The output flange of a robot joint gear is also the inner race of its bearing. Depths are in mm from the output face.

- Driven part: eight M14 screws on an 84 circle from 0 degrees, up to 21 deep; 40 register, 8 deep; O-ring between 102 and 108 diameter.
- Lip seal: 112 shaft size, from 1.5 to 8.5, pushed on over the face.
- Rollers: 36, 9 x 8.8, centres at 17.5 on a 119 circle, leaning 45 degrees in and out in turn. The outer race is 121 inside.
- Flexible cup: seats at 26. Eight M14 screws on a 60 circle, from 22.5 degrees, enter 22 from behind; thread lock secures them and seals their threads against the grease. Four 5 mm dowels on a 50 circle, from 45 degrees, enter 15.5 and must come out again in service. A 40 js6 spigot centres the cup.

Torque peaks at 715 N m. Tilting reaches 759 N m, or 2.0 kN on a roller. Grease fills the space behind. 2,000 a year.

Race and threads want opposite things of one piece: hard flanks for 2.0 kN rollers, and tough metal round sixteen M14 threads. Bearing steel 100Cr6, forged and turned, gives both when only the race and the seal track are induction hardened. From the race's root to the nearest thread there is 4.1 mm. The layer is 2.9 mm deep, so the threads stay soft.

The race is a 90 degree V with a 1.5 mm relief at its root, where the grinding wheel runs out. The 112 mm track ends in a cone, 0.7 by 2 mm, that opens the seal's lip.

The driven part's holes stop 24 mm deep on a flat floor. The remaining 2 mm keeps grease in and long screws off the cup. The cup's holes go right through, between them.

One 40 mm H5 bore serves the register and the cup's spigot. Above each dowel an M4 thread takes a screw that pushes it out.

The part in build123d (millimetres):

```python
"""Output flange. Its axis is Z, with the output face up at z = 90: a depth d in the brief lies at z = 90 - d."""

import math
from build123d import *

EDGE = 0.5  # chamfer on outside edges and lead-ins
SEAM = 0.3  # chamfer at seams and small edges
PITCH = {4: 0.7, 5: 0.8, 6: 1, 8: 1.25, 14: 2}  # ISO 261 coarse threads
MOUTH = 0.2  # countersink of a hole, a side
SPLIT_Z = 72.5
ROLLER_CIRCLE = 119
ROLLER_D = 9
PRELOAD = 0.004  # each race is gauged, and filled with the grade of rollers that is so much larger
RACE = (ROLLER_D - PRELOAD) / math.sqrt(2)  # from a roller's centre to the root of either V
RACE_GAP = 2  # between the lands of the inner and the outer ring
RACE_RELIEF = 1.5  # width of the groove at the root of the V
OUTPUT_SEAL = (112, 130, 7)  # shaft, bore, width; shaped as DIN 3760 type A, in a size of its own
FACE_Z, BACK_Z = 90, 64
LAND_Z = 80  # the seal track starts here
TRACK_LEAD = (0.7, 2)  # the cone that opens the seal's lip: radial and axial size
OUTPUT_BORE_D = 40  # H5, for the clamp ring's js6 spigot, which centres the cup
FACE_GROOVE = (102, 108, 1.5)  # for the O-ring under the user's flange
OUTPUT_CIRCLE, OUTPUT_COUNT, OUTPUT_M = 84, 8, 14
OUTPUT_TAP_DEPTH, OUTPUT_DRILL_DEPTH = 21, 24  # blind, with a flat floor that keeps the grease in and the user's screws off the cup
CUP_CIRCLE = 60
CUP_SCREW_START = 180 / OUTPUT_COUNT
DOWEL_CIRCLE, DOWEL_COUNT, DOWEL_START = 50, 4, 45
DOWEL_D = 5
DOWEL_DEPTH = 16
JACK_M = 4  # threads for pushing the dowels out; the dowels shut them against the grease


class Round(float):
    """A fillet radius, where a plain number would be a chamfer."""


ROLLER_R = ROLLER_CIRCLE / 2
INNER_LAND_R = ROLLER_R - RACE_GAP / 2
LAND_H = RACE - RACE_GAP / 2  # from the roller plane to where a raceway meets its land
FLANGE_RACE = [
    (INNER_LAND_R, SPLIT_Z - LAND_H), (ROLLER_R - RACE + RACE_RELIEF / 2, SPLIT_Z - RACE_RELIEF / 2), (ROLLER_R - RACE, SPLIT_Z - RACE_RELIEF / 2),
    (ROLLER_R - RACE, SPLIT_Z + RACE_RELIEF / 2), (ROLLER_R - RACE + RACE_RELIEF / 2, SPLIT_Z + RACE_RELIEF / 2), (INNER_LAND_R, SPLIT_Z + LAND_H)]
TRACK_R = OUTPUT_SEAL[0] / 2
FLANGE_TRACK = [(INNER_LAND_R, LAND_Z, SEAM), (TRACK_R, LAND_Z, Round(EDGE)), (TRACK_R, FACE_Z - TRACK_LEAD[1]), (TRACK_R - TRACK_LEAD[0], FACE_Z)]
FLANGE_BORE = [(OUTPUT_BORE_D / 2, FACE_Z, EDGE), (OUTPUT_BORE_D / 2, BACK_Z, EDGE)]


def polar(radius, angle):
    return radius * math.cos(math.radians(angle)), radius * math.sin(math.radians(angle))


def broken(corners):
    """The corners of a closed outline, with its chamfers cut."""
    points = []
    for before, (r, z, *size), after in zip(corners[-1:] + corners[:-1], corners, corners[1:] + corners[:1]):
        if size and not isinstance(size[0], Round):
            for other in (before, after):
                part = size[0] / math.dist((r, z), other[:2])
                points.append((r + (other[0] - r) * part, z + (other[1] - z) * part))
        else:
            points.append((r, z, *size))
    return points


def section(corners):
    """A half section with its chamfers and fillets, to be revolved about Z."""
    points = broken(corners)
    with BuildSketch(Plane.XZ) as sketch:
        with BuildLine():
            Polyline(*[point[:2] for point in points], close=True)
        make_face()
        for r, z, *size in points:
            if size:
                fillet(sketch.vertices().sort_by_distance((r, z))[0], float(size[0]))
    return sketch.sketch


def band(inside, outside, low, high, edge=None):
    """The half section of a plain ring or groove."""
    size = (edge,) if edge else ()
    return section([(inside / 2, low, *size), (outside / 2, low, *size), (outside / 2, high, *size), (inside / 2, high, *size)])


def bore(d, mouth_z, end_z, point=None, through=False, flat=False):
    """The half section of a countersunk hole; point: the diameter and depth of its tap drill."""
    way = math.copysign(1, end_z - mouth_z)
    corners = [(0, mouth_z), (d / 2 + MOUTH, mouth_z), (d / 2, mouth_z + way * MOUTH)]
    corners += [(d / 2, end_z - way * MOUTH), (d / 2 + MOUTH, end_z)] if through else [(d / 2, end_z)]
    if point:
        floor = mouth_z + way * point[1]
        cone = 0 if flat else point[0] / 2 / math.tan(math.radians(59))
        return section(corners + [(point[0] / 2, end_z), (point[0] / 2, floor), (0, floor + way * cone)])
    return section(corners + [(0, end_z)])


def drill_at(hole, circle, angles):
    """Holes of that half section on a circle."""
    tool = Solid.revolve(hole.face(), 360, Axis.Z)
    return [Pos(*polar(circle / 2, angle)) * tool for angle in angles]


def drill(hole, circle, count, start=0):
    """An even ring of holes."""
    return drill_at(hole, circle, [start + k * 360 / count for k in range(count)])


with BuildPart() as flange:
    revolve(section([(INNER_LAND_R, BACK_Z, EDGE)] + FLANGE_RACE + FLANGE_TRACK + FLANGE_BORE), Axis.Z)
    revolve(band(*FACE_GROOVE[:2], FACE_Z - FACE_GROOVE[2], FACE_Z), Axis.Z, mode=Mode.SUBTRACT)
    tapped = bore(OUTPUT_M, FACE_Z, FACE_Z - OUTPUT_TAP_DEPTH, (OUTPUT_M - PITCH[OUTPUT_M], OUTPUT_DRILL_DEPTH), flat=True)
    add(drill(tapped, OUTPUT_CIRCLE, OUTPUT_COUNT), mode=Mode.SUBTRACT)
    add(drill(bore(OUTPUT_M, FACE_Z, BACK_Z, through=True), CUP_CIRCLE, OUTPUT_COUNT, CUP_SCREW_START), mode=Mode.SUBTRACT)
    add(drill(bore(DOWEL_D, BACK_Z, BACK_Z + DOWEL_DEPTH), DOWEL_CIRCLE, DOWEL_COUNT, DOWEL_START), mode=Mode.SUBTRACT)
    add(drill(bore(JACK_M, FACE_Z, BACK_Z + DOWEL_DEPTH), DOWEL_CIRCLE, DOWEL_COUNT, DOWEL_START), mode=Mode.SUBTRACT)

result = flange.part
```
